- One of three springs that carry a bicycle seat; two of the three are this piece, one at the front and one at the rear. It winds left-handed, since the other rear spring winds right-handed to oppose its twist.
- Datum: its vertical axis and underside. An M8 bolt on the axis holds each end.
- The lower bolt's tip stands up to 23 mm above the underside. Its nut (13 mm across flats, 6.8 mm high) and washers go in from the side.
- The upper bolt, M8 × 14, also enters from the side, with a 16 mm washer, 1.6 mm thick. Its head hangs 4.4 mm below the washer. A 5 mm key reaches it through the lower end.
- At least 15 mm of travel before the bolts meet.
- Rate 26 to 38 N/mm.
- Loads: 0 to 451 N repeated, 740 N at worst (at the rear, with the rider on one sit bone), 395 N in tension.
- Room: 42 mm across, 60 mm high.
- Outdoors. 60,000 a year.

Wire of 4.5 mm on a 35 mm mean diameter, with 2.7 turns and the run-outs, gives about 31 N/mm. At 4 mm the rate drops to 19 N/mm, at 5 mm it rises to 47; both miss the range. Shear stress is 525 MPa at 451 N and 861 MPa at 740 N, against about 950 MPa that hard-drawn spring wire stands at rest. The repeated load needs a fatigue test.

The wire itself forms a flat eye with a 9 mm bore at each end, so the bolts hold the spring in tension too, and the key passes through the lower eye.

At 53.2 mm high, the spring leaves 19.7 mm between the bolts. The 14.6 mm pitch leaves a 10.1 mm gap, enough for the nut. One end climbs at a 20 mm pitch, to let the upper bolt and its washer in aslant.

A CNC wire former coils spring and eyes cold in one run; a dip coat protects them.

The model, in CadQuery:

```python
"""Left-hand spring."""

import math

import cadquery as cq

EYE_BORE = 9  # medium clearance in all wire eyes
WIRE_D, COIL_OD, COIL_PITCH, COIL_TURNS = 4.5, 39.5, 14.6, 2.7
SPRING_EYE_WRAP = 245
STEEP_END, FLAT_END = 135, 45  # degrees that climb in the half turn between coil and eye
STEEP_PITCH = 20  # opens the steep end wide enough to let the upper bolt and its washer in
SPRING_EYE_R = (EYE_BORE + WIRE_D) / 2
COIL_R = (COIL_OD - WIRE_D) / 2
RUN_OUT_R = (COIL_R + SPRING_EYE_R) / 2


def turn(v, angle):
    """Vector v turned about Z by an angle in degrees."""
    c, s = math.cos(math.radians(angle)), math.sin(math.radians(angle))
    return cq.Vector(v.x * c - v.y * s, v.x * s + v.y * c, v.z)


def spring_form(hand):
    """Start, heading and arcs (angle, radius, pitch) of a spring, from eye to eye; hand is 1 for right, -1 for left."""
    start = turn(cq.Vector(SPRING_EYE_R, 0, WIRE_D / 2), -hand * SPRING_EYE_WRAP)
    heading = turn(cq.Vector(0, hand, 0), -hand * SPRING_EYE_WRAP)
    return start, heading, [
        (SPRING_EYE_WRAP, SPRING_EYE_R, 0),
        (180 - STEEP_END, RUN_OUT_R, 0),
        (STEEP_END, RUN_OUT_R, STEEP_PITCH),
        (360 * COIL_TURNS, COIL_R, COIL_PITCH),
        (FLAT_END, RUN_OUT_R, COIL_PITCH),
        (180 - FLAT_END, RUN_OUT_R, 0),
        (SPRING_EYE_WRAP, SPRING_EYE_R, 0),
    ]


hand = -1

start, heading, arcs = spring_form(hand)
runs, at, way = [], start, heading
for angle, radius, pitch in arcs:
    centre, steps = at + turn(way, hand * 90) * radius, round(angle / 22.5)
    turns = [angle * k / steps for k in range(steps + 1)]
    runs.append([centre + turn(at - centre, hand * a) + cq.Vector(0, 0, pitch * a / 360) for a in turns])
    at, way = runs[-1][-1], turn(way, hand * angle)

flats = [cq.Edge.makeThreePointArc(run[0], run[1], run[-1]) for run in runs[:2] + runs[-2:]]
coil = cq.Edge.makeSpline(
    runs[2] + runs[3][1:] + runs[4][1:],
    tangents=[flats[1].tangentAt(1), flats[2].tangentAt(0)],
    scale=False,
)
path = cq.Wire.assembleEdges(flats[:2] + [coil] + flats[2:])

result = (
    cq.Workplane(cq.Plane(origin=start, normal=heading))
    .circle(WIRE_D / 2)
    .sweep(cq.Workplane(obj=path), transition="transformed")
)
```
